Across the front of a module's 32 pouch cells, this part carries their connections, at up to 800 V to the earthed straps and end plates; 70,000 a year. From the middle of its back (x along the pack, y up), tabs 0.3 × 28 mm pass through at y ±21, from x −228 in repeating steps of 12.8, 20.2, 12.8 and 12.8 mm, up to 3 mm astray at fitting and moving 1.5 mm later; seven pairs of 3 × 5 mm pilots stand at y ±41.5, 58.6 mm apart, 10 mm straps cross at y ±55, and the end plates have recesses 10 mm deep and 96 mm high from x ±235 to ±251. In front it holds 31 copper links by 2.5 mm holes, a 466 mm circuit board 10 mm forward by 3.2 mm holes at x −215.2, −77.8, 98 and 215.2, two boards 19 mm forward by 3.2 mm holes at x −160.5, −95.5, −80.5 and −15.5, y ±43, and M5 terminals at (±241, 29), 19 mm forward, and (241, −41), 20.5 mm forward. Four thermistors, 3.6 mm wide, reach back through it from the 466 mm board to the cells, at x −153.1, −35.9, 81.3 and 198.5, y −12.

Sixty-four tabs have to find their slots at once, so each slot opens toward the cells as a funnel 6.6 mm wide, which catches a tab 3 mm off. It narrows to 3.6 mm, leaving 1.65 mm on either side for the later 1.5 mm of movement.

The material is glass-filled PBT, moulded with its fibres lengthwise, because it has to grow little more than the 466 mm board. Only the peg at x −77.8 holds that board lengthwise; the other three are diamonds with 0.5 mm of play.

The plate is 2 mm thick. Its margins lie under the straps, and its ends stand on feet 9.8 mm deep in the end plates' recesses. Two ribs, 6 mm high, run between live parts and straps and add 12 mm to the surface path.

The links press onto hexagonal pegs, 2.8 mm over the corners, which are crushed in the 2.5 mm holes. Bosses 12.8 mm across take threaded inserts for the terminals.

The model, in CadQuery:

```python
"""Link carrier. Glass-filled, so that it grows little more than the sense board. The straps hold it by its two margins, and its ends lie in the end plates' notches,
each on a foot. Its slots open toward the cells as funnels, which gather a tab that stands 3 off."""

from math import cos, radians, sin, tan
import cadquery as cq

DRAFT = 0.5
CRUSH, ROOT_R = 0.3, 0.5  # in plastic: interference over a peg's corners; radius of inside corners
SIDES = (-1, 1)
CELLS = 32
CELL_T = 12.2
CELL_H = 117
TAB_W = 28
TAB_Z = 21
TAB_OFF = 0.3
TAB_SLOT = 3.6
TAB_FUNNEL = 1.5
WEB_T = 1.2
PAD_FITTED = 8.6
BAY = 4 * CELL_T + WEB_T + PAD_FITTED
CASSETTE_H = 122
CASSETTE_WALL = 1.5
PILOT_Z = 41.5
PILOT_W = 3
PILOT_H = 5
PILOT_PLAY = (0.8, 0.15)
BAY_X = [(i - (CELLS / 4 - 1) / 2) * BAY for i in range(CELLS // 4)]
CELL_X = [x + s * (PAD_FITTED / 2 + n * CELL_T) for x in BAY_X for s, n in ((-1, 1.5), (-1, 0.5), (1, 0.5), (1, 1.5))]
TAB_X = [x + SIDES[i % 2] * TAB_OFF for i, x in enumerate(CELL_X)]
CELL_PLAY = (CASSETTE_H - CELL_H) / 2 - CASSETTE_WALL  # above, below and behind a cell; its seal has twice as much
STACK_X = (len(BAY_X) * BAY + WEB_T) / 2
CARRIER_T, CARRIER_H, CARRIER_RIB, CARRIER_PLAY = 2, 94, 8, 0.5  # _H: over its ribs; its margins run on under the straps
END_T = 16
END_NOTCH, END_NOTCH_H = 10, 96  # the plate is cut back so far, and over such a height, that it keeps 14 from terminal and tab
STRAP_W = 10
STRAP_Z = 55
LINK_T = 1
PEG_D = 2.5
PEG_SPAN = 18
LINKS = [((a + b) / 2, SIDES[i % 2]) for i, (a, b) in enumerate(zip(TAB_X, TAB_X[1:]))]  # x, lower or upper row
BOARD_T = 1.6
BOARD_HOLE = 3.2
PROBES = [(TAB_X[i] + 3.5, -12) for i in (5, 13, 21, 29)]  # thermistors on the sense board's underside, whose tips are bonded to these cells' shoulders
PROBE_HOLE = 4.4
SENSE_OFF = 10
SENSE_PEGS, SENSE_POST_D = [(TAB_X[i], 0) for i in (1, 10, 22, 30)], 5
MONITOR_X, MONITOR_SPAN = -88, 80  # middle of the two monitor boards, and from one to the other
MONITOR_OFF = 19
MONITOR_HOLES = [(i * 32.5, -j * 43) for i in SIDES for j in SIDES]  # a screw in the corner between its two plugs, and three pegs
MONITOR_SCREWS, MONITOR_PEGS = [[(MONITOR_X + s * (MONITOR_SPAN / 2 - x), -s * y) for s in SIDES for x, y in holes]  # on the carrier; the right board is turned by 180 degrees
                                for holes in (MONITOR_HOLES[:1], MONITOR_HOLES[1:])]
TERMINAL_X = 241
TERMINAL_Z = 29
TERMINAL_OFF = 19
TERMINAL_T = 1.5
INSERT_D = 6.4
INSERT_L = 10
INSERT_FLANGE_T = 1
PACK_FUSE_SPAN = 70


def turned(*profile):
    """A profile of (diameter, z), revolved about z."""
    return cq.Workplane("XZ").polyline([(d / 2, z) for d, z in profile]).close().revolve(360, (0, 0), (0, 1))


def drafted(d, start, end, draft=DRAFT):
    """A round boss or core, d across at start, that narrows toward end."""
    return turned((0, start), (d, start), (d - 2 * abs(end - start) * tan(radians(draft)), end), (0, end))


def placed(piece, points):
    """Copies of a piece at these points."""
    return cq.Workplane("XY").pushPoints(points).eachpoint(lambda loc: piece.val().moved(loc))


TERMINAL_BOSSES = [(-TERMINAL_X, TERMINAL_Z, TERMINAL_OFF), (TERMINAL_X, TERMINAL_Z, TERMINAL_OFF),
                   (TERMINAL_X, TERMINAL_Z - PACK_FUSE_SPAN, TERMINAL_OFF + TERMINAL_T)]


def crush_peg(d, length, narrow=False):
    """A hexagon with a lead-in, whose corners are crushed in a hole d across. A narrow one is a diamond, which leaves its hole play along x."""
    r = (d + CRUSH) / 2
    if narrow:
        corners = [(d / 3, 0), (0, r), (-d / 3, 0), (0, -r)]
    else:
        corners = [(r * cos(radians(a)), r * sin(radians(a))) for a in range(0, 360, 60)]
    tip = cq.Workplane("XY", origin=(0, 0, length - 1)).polyline(corners).close().extrude(1, taper=20)
    return cq.Workplane("XY").polyline(corners).close().extrude(length - 1).union(tip)


half, end, rib_y = STACK_X - CARRIER_PLAY, STACK_X + END_T, CARRIER_H / 2 - 1
slots, slot_h = [(x, s * TAB_Z) for x in TAB_X for s in SIDES], TAB_W + 3 * CELL_PLAY

carrier = cq.Workplane("XY").rect(2 * half, 2 * STRAP_Z + STRAP_W).extrude(CARRIER_T).edges("|Z").fillet(2)
carrier = carrier.union(cq.Workplane("XY").rect(2 * end, END_NOTCH_H - CARRIER_PLAY).extrude(CARRIER_T).edges("|Z").fillet(2))

# barriers toward the straps and the end plates' ears
ribs = (
    cq.Workplane("XY", origin=(0, 0, CARRIER_T))
    .rarray(1, 2 * rib_y, 1, 2)
    .rect(2 * end - 6, 2)
    .extrude(CARRIER_RIB - CARRIER_T, taper=DRAFT)
)
carrier = (
    carrier.union(ribs)
    .edges("|X")
    .filter(lambda e: e.Length() > 2 * half and abs(e.Center().z - CARRIER_T) < 0.01)
    .fillet(ROOT_R)
)

carrier = (
    carrier
    .cut(cq.Workplane("XY").pushPoints(slots).rect(TAB_SLOT, slot_h).extrude(CARRIER_T))
    .cut(cq.Workplane("XY").pushPoints([(x - 1, y) for x, y in PROBES]).rect(PROBE_HOLE + 2, PROBE_HOLE).extrude(CARRIER_T))
    .cut(
        cq.Workplane("XY")
        .rarray(BAY, 2 * PILOT_Z, len(BAY_X) - 1, 2)
        .rect(PILOT_W + 2 * PILOT_PLAY[0], PILOT_H + 2 * PILOT_PLAY[1])
        .extrude(CARRIER_T)
    )
    .cut(
        cq.Workplane("XY")
        .pushPoints(slots)
        .rect(TAB_SLOT + 2 * TAB_FUNNEL, slot_h + 2 * TAB_FUNNEL)
        .extrude(TAB_FUNNEL, taper=45)
    )
)

# feet
feet = cq.Workplane("YX").rarray(1, 2 * end - 4, 1, 2).rect(END_NOTCH_H - 6, 1.6).extrude(END_NOTCH - 0.2, taper=DRAFT)
carrier = (
    carrier.union(feet)
    .edges()
    .filter(lambda e: abs(e.Center().z) < 0.01 and abs(abs(e.Center().x) - (end - 2)) < 1)
    .fillet(CARRIER_T / 2)
)

for x, y, top in TERMINAL_BOSSES:
    boss = drafted(2 * INSERT_D, CARRIER_T, top - INSERT_FLANGE_T)
    bore = turned((0, top), (INSERT_D, top), (INSERT_D, top - INSERT_L - 1), (INSERT_D - 0.4, 3), (0, 3))
    carrier = carrier.union(boss.translate((x, y, 0))).cut(bore.translate((x, y, 0)))

link_pegs = [(x, row * TAB_Z + s * PEG_SPAN / 2, CARRIER_T) for x, row in LINKS for s in SIDES]
carrier = carrier.union(placed(crush_peg(PEG_D, 2 * LINK_T + 0.5), link_pegs))

carrier = carrier.union(placed(drafted(SENSE_POST_D, CARRIER_T, SENSE_OFF), SENSE_PEGS))
carrier = carrier.cut(placed(drafted(SENSE_POST_D / 2, 0, SENSE_OFF - CARRIER_T), SENSE_PEGS))
for at in SENSE_PEGS:  # they lead the board onto its pins; only the one nearest the middle holds it lengthwise
    carrier = carrier.union(crush_peg(BOARD_HOLE, 3 * BOARD_T, narrow=at != SENSE_PEGS[1]).translate((*at, SENSE_OFF)))

carrier = (
    carrier
    .union(placed(drafted(6.8, CARRIER_T, MONITOR_OFF), MONITOR_SCREWS + MONITOR_PEGS))
    .cut(placed(drafted(3.4, 0, MONITOR_OFF - 9), MONITOR_SCREWS))
    .cut(cq.Workplane("XY").pushPoints(MONITOR_SCREWS).circle(2.3 / 2).extrude(MONITOR_OFF))
    .cut(placed(drafted(3.4, 0, MONITOR_OFF - CARRIER_T), MONITOR_PEGS))
    .union(placed(crush_peg(BOARD_HOLE, 2 * BOARD_T), [(x, y, MONITOR_OFF) for x, y in MONITOR_PEGS]))
)

result = carrier
```
